Two thin steel bands, 0.15 mm thick, close a cylinder's slit from inside and outside. A travelling yoke passes between them. We want one part, used twice, that guides each band off the yoke: once under its roof, and once upside down in its trough.

Heights are from the bore axis. The yoke's body is 32 mm long. Its roof is at 7.2 mm and its trough floor at 18.2 mm, each in a slot 6.4 mm wide and open at both ends. The inner band must clear the piston, whose top is at 5.45 mm; the outer one must clear a cross pin whose underside is at 20 mm. Beyond the yoke's ends, keep below 9.7 mm inside the barrel and above 16 mm outside it. Neither band may bend tighter than about a 40 mm radius. They slide past at 1.5 m/s and press only with their own spring. 6,000 pieces a year.

Steel strip slides over it dry at 1.5 m/s under a light load, which suits moulded acetal. It is moulded lying on its side, so the curved face and both hooks come from one plain outline.

The middle is 1.2 mm thick. The inner band then runs 0.4 mm above the piston, and the outer one about 0.45 mm under the cross pin. A thickness of 1.6 mm would leave the inner band no gap to the piston.

The working face is flat for 14 mm each way, then curves at about 40 mm radius to the ends, 21 mm from the middle. The band leaves it without a kink.

The part is 42 mm long, longer than the yoke's 32 mm body, and its ends stand up 1.4 mm as hooks. They grip the body lengthwise with 0.3 mm of play, so no screw or glue is needed. At 5.8 mm wide it drops freely into the 6.4 mm slots.

The model, in build123d:

```python
"""Band shoe. A ramp hooked over the ends of the yoke's blade. One under its roof presses the inner band down; one in its trough lifts the outer band."""

from math import cos, radians, sin
from build123d import *

BORE = 20
SEAT_Z = 9.7
BAND_T = 0.15
BAND_L = 256
INNER_Z = SEAT_Z - BAND_T
INNER_BOW = dict(z=INNER_Z, rise=-3.7, flat=14, radius=40, angle=15)
YOKE_ROOF = 7.2
BLADE_L = 32
SHOE_L, SHOE_W, SHOE_TOP, SHOE_PLAY = 42, 5.8, 8.6, 0.3


def bow_slope(rise, radius, angle, **_):
    """Length of the straight between a bow's two arcs."""
    return (abs(rise) - 2 * radius * (1 - cos(radians(angle)))) / sin(radians(angle))


def under_band(bow, lift):
    """Side view of all that lies under a line, lift above the underside of a bowed band."""
    way, turn = (1 if bow["rise"] > 0 else -1), radians(bow["angle"])
    crown, foot = bow["radius"] + way * lift, bow["radius"] - way * lift
    arc = Vector(sin(turn), -way * (1 - cos(turn)))
    a = Vector(bow["flat"], bow["z"] + bow["rise"] + lift)
    b = a + arc * crown
    c = b + Vector(cos(turn), -way * sin(turn)) * bow_slope(**bow)
    d = c + arc * foot
    with BuildSketch() as side:
        with BuildLine():
            Line((0, a.Y), a)
            RadiusArc(a, b, way * crown)
            Line(b, c)
            RadiusArc(c, d, -way * foot)
            Polyline(d, (BAND_L, d.Y), (BAND_L, -BORE), (0, -BORE))
            mirror(about=Plane.YZ)
        make_face()
    return side.sketch


with BuildPart() as shoe:
    with BuildSketch(Plane.XZ) as side:
        with Locations((0, SHOE_TOP)):
            Rectangle(SHOE_L, BORE / 2, align=(Align.CENTER, Align.MAX))
        add(under_band(INNER_BOW, BAND_T), mode=Mode.SUBTRACT)
        fillet([v for v in side.vertices() if abs(v.X) > SHOE_L / 2 - 0.1], 0.5)
        with Locations((0, YOKE_ROOF)):
            Rectangle(BLADE_L + SHOE_PLAY, BORE, align=(Align.CENTER, Align.MIN), mode=Mode.SUBTRACT)
    extrude(amount=SHOE_W / 2, both=True)

result = shoe.part
```
